A lid latch on a pool cleaner is returned by two of these, one near each end of its 3 mm pivot pin. Each has 7 mm of length along the pin, and the latch's paddle lies 5 mm above the axis. One end pushes up under the paddle, 4.4 mm ahead of the axis and 4.85 above it; the other rests on the lid's wall, 9.2 mm behind and 7.5 below. With the latch shut each must give at least 25 N mm, and after its 22 degrees of travel no more than 45, so that a finger still opens it easily. It lives in chlorinated water. We fit 60,000 a year.

The forces act round a pin, so this is a torsion spring wound on it. Stainless spring wire stands the pool water.

The coil has a mean diameter of 4.2 mm. That leaves 3.5 mm inside, 0.25 clear all round the pin, and 4.9 outside, well under the paddle. Six turns of 0.7 mm wire at a pitch of 0.9 take 6.2 of the 7 mm, and the turns do not rub.

The legs bend too: a third of their length counts, which adds 0.45 to the coil's 6.06 turns. The rate is 190,000 x 0.7⁴ / (64 x 4.2 x 6.51) = 26 N mm per radian. Wound 60 degrees short of its fitted angle, it gives 27 N mm shut and 37 open. The wire then sees about 1,270 MPa with the coil's curvature counted, against some 1,900 for drawn wire of this size. The legs are straight, 6.2 and 11.7 mm long, and just reach their two rests.

The model, in build123d:

```python
"""Latch spring. Torsion spring, coiled about z, with x ahead and y up.
Drawn as fitted, with the latch shut; it is wound 60 degrees short of this."""

import math
from build123d import *

STOP_Y = -41.5
PIVOT = (-32, 198.5)
SPRING_WIRE = 0.7
SPRING_R = 2.1
SPRING_PITCH = 0.9
SPRING_TURNS = 6


def tan(degrees):
    return math.tan(math.radians(degrees))


def polar(r, degrees):
    return r * math.cos(math.radians(degrees)), r * math.sin(math.radians(degrees))


def rod(start, end, d, draft=0):
    """A round of diameter d at its start that narrows toward its end by the draft."""
    way = Vector(end) - Vector(start)
    plane = Plane(start, z_dir=way)
    if not draft:
        return Solid.make_cylinder(d / 2, way.length, plane)
    return Solid.make_cone(d / 2, d / 2 - way.length * tan(draft), way.length, plane)


def spring_legs():
    """Heading and length of the leg under the paddle and of the leg against the lid's wall."""
    legs = []
    for (y, z), way in (((4.4, 4.85), 1), ((STOP_Y - PIVOT[0] + 0.3, -7.5), -1)):
        far = math.hypot(y, z)
        legs.append((math.degrees(math.atan2(z, y) - way * math.asin(SPRING_R / far)) % 180 + 180, math.sqrt(far**2 - SPRING_R**2)))
    return legs


(first, lead), (last, tail) = spring_legs()
turns = SPRING_TURNS + (last - first) / 360
coil = Edge.make_helix(SPRING_PITCH, SPRING_PITCH * turns, SPRING_R).rotate(Axis.Z, first - 90)
start, end = coil @ 0, coil @ 1
with BuildPart() as spring:
    with BuildSketch(Plane(start, z_dir=coil % 0)):
        Circle(SPRING_WIRE / 2)
    sweep(path=coil, is_frenet=True)
    for root, leg in ((start, -Vector(polar(lead, first))), (end, Vector(polar(tail, last)))):
        add(rod(root - leg.normalized() * 0.1, root + leg, SPRING_WIRE - 0.02))

result = spring.part
```
